Infrared distance sensors look out through a robot's bumper, and each side of the bumper needs a window. The opening runs from 96.9 to 186.1 mm out from the centreline and from 58.9 to 93.1 above the floor, with 3.1 mm corners. The bumper's wall is 2.6 mm thick and curved in plan: its outer face passes 252 mm ahead of the body's centre at 133 out, and 216 ahead at 194 out. One sensor sits behind 118 out and looks through a 28 mm wide field; on the right side a second one sits behind 157 out. All beams pass between 66 and 82 above the floor. The bumper touches walls and furniture, and the floor is wet. With two on each robot, 8,000 are needed a year, and the sensors should be hidden from view.

The window must pass infrared, hide what is behind it and survive rubbing along walls. Black-tinted polycarbonate does all three. It is injection moulded to the bumper's curve, 2.6 mm thick, and bonded into the opening with a 0.1 mm gap all round.

Its face lies 0.4 mm behind the bumper's surface, so the bumper rubs first. The two panes that the beams cross, from 100 to 140 and from 152 to 183 mm out, are sunk another 0.7 mm. A flat wall then scratches the frame and not the optics. The panes are 1.9 mm thick, which also costs the beams less light.

The left and right windows would be mirror images. I make the part symmetric about its middle height, 76 mm above the floor, so turning it over gives the other hand. One mould then makes all 8,000. The left window's outer pane has no sensor behind it, but both sides look alike.

CAD program (FreeCAD, mm):

```python
"""Side window. Symmetric about its middle height, so it serves both sides."""

import FreeCAD as App
import Part
from FreeCAD import Vector

BAND_PLAN = [(51, -265), (136, -255), (204, -225), (212, -141), (215, -25), (218, 77), (210, 168), (155, 238), (57, 272)]
BAND_WALL = 2.6
WINDOW_Z = (59, 93)
SIDE_WINDOW_X = (97, 186)
PANES_X = ((100, 140), (152, 183))
BASE_Z = 150


def rounded(x, z, radius):
    """A block through the band's front wall, its corners rounded as seen along y."""
    block = Part.makeBox(x[1] - x[0], 90, z[1] - z[0], Vector(x[0], -290, z[0]))
    return block.makeFillet(radius, [e for e in block.Edges if e.BoundBox.YLength > 1])


def both(half):
    """A symmetric outline from its +x half."""
    return half + [(-x, y) for x, y in half[::-1]]


def grown(span, by):
    return min(span) - by, max(span) + by


def outline(plan):
    """Points round a plan, each with its outward normal."""
    c, out = both(plan), []
    for i in range(len(c)):
        four = [c[(i + k - 1) % len(c)] for k in range(4)]
        for t in (0, 1 / 3, 2 / 3):
            weights = ((1 - t) ** 3, 3 * t**3 - 6 * t * t + 4, -3 * t**3 + 3 * t * t + 3 * t + 1, t**3)
            rates = (-((1 - t) ** 2), 3 * t * t - 4 * t, -3 * t * t + 2 * t + 1, t * t)
            x, y, dx, dy = (sum(w * p[k] for w, p in zip(ws, four)) / 6 for ws in (weights, rates) for k in (0, 1))
            out.append((Vector(x, y, 0), Vector(dy, -dx, 0).normalize()))
    return out


def spline(points, start, end):
    """A cubic spline through points at unit parameter steps, with its end derivatives given."""
    n = len(points) - 1
    d = [start] + [(points[k + 1] - points[k - 1]) * 0.5 for k in range(1, n)] + [end]
    # Solve for the derivatives that make the curvature continuous
    for _ in range(40):
        for k in range(1, n):
            d[k] = ((points[k + 1] - points[k - 1]) * 3 - d[k - 1] - d[k + 1]) * 0.25
    poles = [points[0], points[0] + d[0] * (1 / 3)]
    for k in range(1, n):
        poles.append((points[k] + d[k] * (1 / 3)) * 2 - (points[k + 1] - d[k + 1] * (1 / 3)))
    poles += [points[n] - d[n] * (1 / 3), points[n]]
    curve = Part.BSplineCurve()
    curve.buildFromPolesMultsKnots(poles, [4] + [1] * (n - 1) + [4], [float(k) for k in range(n + 1)], False, 3)
    return curve


def ring(points, z):
    """A smooth closed curve through points, in two halves."""
    n = len(points)
    spot = lambda k: Vector(points[k % n].x, points[k % n].y, z)
    way = lambda k: ((spot(k + 1) - spot(k - 1)) * 8 - spot(k + 2) + spot(k - 2)) * (1 / 12)
    spans = (range(n // 2 + 1), range(n // 2, n + 1))
    return Part.Wire([spline([spot(k) for k in s], way(s[0]), way(s[-1])).toShape() for s in spans])


def plan_ring(plan, z, inset=0):
    return ring([p - n * inset for p, n in outline(plan)], z)


def plan_prism(plan, inset, z):
    return Part.Face(plan_ring(plan, z[0], inset)).extrude(Vector(0, 0, z[1] - z[0]))


panes = [rounded(x, grown(WINDOW_Z, -2.5), 2) for x in PANES_X]
pane_back = plan_prism(BAND_PLAN, 1.1, (0, BASE_Z))

p = rounded(SIDE_WINDOW_X, WINDOW_Z, 3)
p = p.common(plan_prism(BAND_PLAN, 0.4, (0, BASE_Z)))
p = p.cut(plan_prism(BAND_PLAN, BAND_WALL + 0.4, (0, BASE_Z)))
for pane in panes:
    p = p.cut(pane.cut(pane_back))

result = p
Part.show(result)
```
